The hoses of a telescopic arm run in a cable chain that arches over the arm's head. We need the bracket for its fixed end, on top of the arm's carriage. Take x from the arm's middle, y from the back of the chain's end fitting, and z from the top edge of the carriage's rear plate. That plate is 12.7 mm thick, from y = 49 to 61.7, with M4 threads in its top edge at x = -69 and -51, y = 55.35. The chain fitting is 36.4 mm wide and spans z = 26 to 46. It faces forward and is held by two M3 screws from the front at x = -74.2 and -45.8, z = 36. In front of y = -4 the arm slides past at x = -41. Chain and hoses weigh under 1 kg and see up to 2 g. The carriage only travels level, and with the arm up the chain's fixed run stands from z = 26 to about 600. Yearly need: 200.

The chain fitting stands upright and the plate's edge lies level, 49 mm further back, so an angle bent from one piece of sheet joins them. I use 3.04 mm DC01, laser cut and folded once.

The foot is 61.7 mm deep and ends flush with the plate's rear face. Two 4.5 mm holes match the threads in its edge. The upright is 52 mm high, 6 mm above the fitting, and has two tapped M3 holes of six turns each. That way the long screws need no nuts behind.

Both legs are 36 mm wide, about the fitting's own width. The fitting passes the sliding arm with 0.8 mm to spare. The post lies wholly behind y = 0, so it stays at least 4 mm behind that flank of the arm.

The foot overhangs the plate. It is loaded most when the carriage starts or stops fore and aft with the arm up. The chain's fixed run has about three quarters of the weight, so 15 N acts some 310 mm above the foot and gives 4.65 N m. The dead weight, 10 N about 65 mm out, adds 0.65 N m. With 5.3 N m a section of 36 x 3.04 mm sees some 96 MPa. This counts the fixed run as free at its top, and leaves the other quarter, the bend and the short run down to the arm, for the arm to carry. DC01 yields at 140 MPa or more, so no rib is needed. The post is powder coated.

CAD program (OpenSCAD, mm):

```openscad
// Product chain post. Holds the fixed end of the arm's cable chain.

$fn = 96;
eps = 0.01;

STRAP = 3.04;
PLATE = 12.7;
CLEAR_4 = 4.5;
GUIDE_HEIGHT = 30;
BEAM_Z = 270;
TUBE_H = 80;
BEAM_TOP = BEAM_Z + TUBE_H;
STRIP_T = 4;
RAIL_Z = BEAM_TOP + STRIP_T;
SADDLE_T = 15;
SADDLE_Z = RAIL_Z + GUIDE_HEIGHT;
SADDLE_TOP = SADDLE_Z + SADDLE_T;
KICK_H = 80;
PAD_T = 17.5;
SKIM = 0.5;
KICK_Z = SADDLE_TOP + PAD_T - SKIM + KICK_H;
ARM_TUBE = 40;
REAR_Y = -3;
CARRIAGE_Z1 = 122;
POST_H = 52;
RAM_Y = -92;
CHAIN_HIGH = 20;
CHAIN_RADIUS = 30;
CHAIN_PLAY = 0.2;
CHAIN_END_L = 20;
CHAIN_CHEEK = 8;
ARM_CHAIN_Z = 644;
FOOT_L = 90;
BEND_R = STRAP;     // inside the bend

face = RAM_Y + ARM_TUBE;
x = -2 * CHAIN_RADIUS;
end = REAR_Y + PLATE - face;
post_screws = [-69, -51];
post_screw_y = REAR_Y + PLATE / 2 - face;
chain_screw = CHAIN_HIGH / 2 + CHAIN_PLAY + CHAIN_CHEEK / 2;    // half the pitch
chain_screw_z = ARM_CHAIN_Z + CHAIN_END_L / 2 - KICK_Z - CARRIAGE_Z1;

// A rectangle with its corner at the origin rounded.
module heel(size, r) {
    hull() {
        translate([r, r]) circle(r);
        translate([size.x - 1, 0]) square([1, size.y]);
        translate([0, size.y - 1]) square([size.x, 1]);
    }
}

// Sheet bent to a section.
module folded(start, width) {
    translate([start, 0, 0])
        rotate([90, 0, 90])
            linear_extrude(width)
                difference() {
                    heel([FOOT_L, POST_H], BEND_R + STRAP);
                    translate([STRAP, STRAP]) heel([FOOT_L, POST_H], BEND_R);
                }
}

// The post from above, with the foot's far corners rounded.
module blank(r = 3) {
    hull() {
        translate([x - 18, -eps]) square([36, 16]);
        for (k = [-1, 1])
            translate([x + k * (18 - r), end - r]) circle(r);
    }
}

difference() {
    intersection() {
        folded(x - 18 - 1, 36 + 2);
        translate([0, 0, -eps]) linear_extrude(POST_H + 2 * eps) blank();
    }

    for (u = post_screws)
        translate([u, post_screw_y, -eps])
            cylinder(d = CLEAR_4, h = STRAP + 2 * eps);

    for (k = [-1, 1])
        translate([x + k * chain_screw, -eps, chain_screw_z])
            rotate([-90, 0, 0])
                cylinder(d = 3, h = STRAP + 2 * eps);
}
```
